A laptop lock slot, 7 x 3 mm with 1 mm corners, goes through the 2.8 mm wall of an instrument's cast housing. Behind it this part must keep rain and dust out of the housing, while the lock's T-shaped bar, as large as the slot, still goes in and makes its quarter turn. The wall's inner face is flat round the slot for at least 14 mm. Behind it there is 15 mm of free depth. The lock pulls on the wall, so the part carries no load except a knock from the bar's tip. It stays wet at times and can't be reached once the housing is shut. 3,000 a year.

A plain cup behind the slot does both jobs. The bar's corners are rounded, so it sweeps a circle of about 7.1 mm as it turns; the cup's 8 mm bore clears that. Inside it is 4 mm deep, which is the room for the bar behind the wall.

I drill it with a flat-bottomed 8 mm drill and part it off from 10 mm bar of stainless steel 303, which cuts freely and stands the wet. An ordinary drill's 118° point would reach 2.4 mm deeper and break through the bottom. A moulding would need a tool for a part that the lathe makes in two cuts. Wall and bottom are 1 mm, stiff enough for a knock from the bar.

The open end is a flat ring 1 mm wide, which is bonded to the housing's wall all round the slot. The lock never pulls on the cup, but a knock on its bottom pushes it off the wall, so the bond has to hold as well as seal. I use a toughened epoxy on roughened, degreased faces: at a cautious 5 N/mm², the ring's 28 mm² hold about 140 N.

The model, in CadQuery:

```python
"""Lock cup. Shuts the lock slot against the weather, and leaves the lock's bar room to turn."""

import cadquery as cq

LOCK_CUP_D, LOCK_CUP_DEEP, LOCK_CUP_WALL = 10, 5, 1

result = (
    cq.Workplane("XY")
    .circle(LOCK_CUP_D / 2)
    .extrude(-LOCK_CUP_DEEP)
    .cut(
        cq.Workplane("XY")
        .circle(LOCK_CUP_D / 2 - LOCK_CUP_WALL)
        .extrude(LOCK_CUP_WALL - LOCK_CUP_DEEP)
    )
)
```
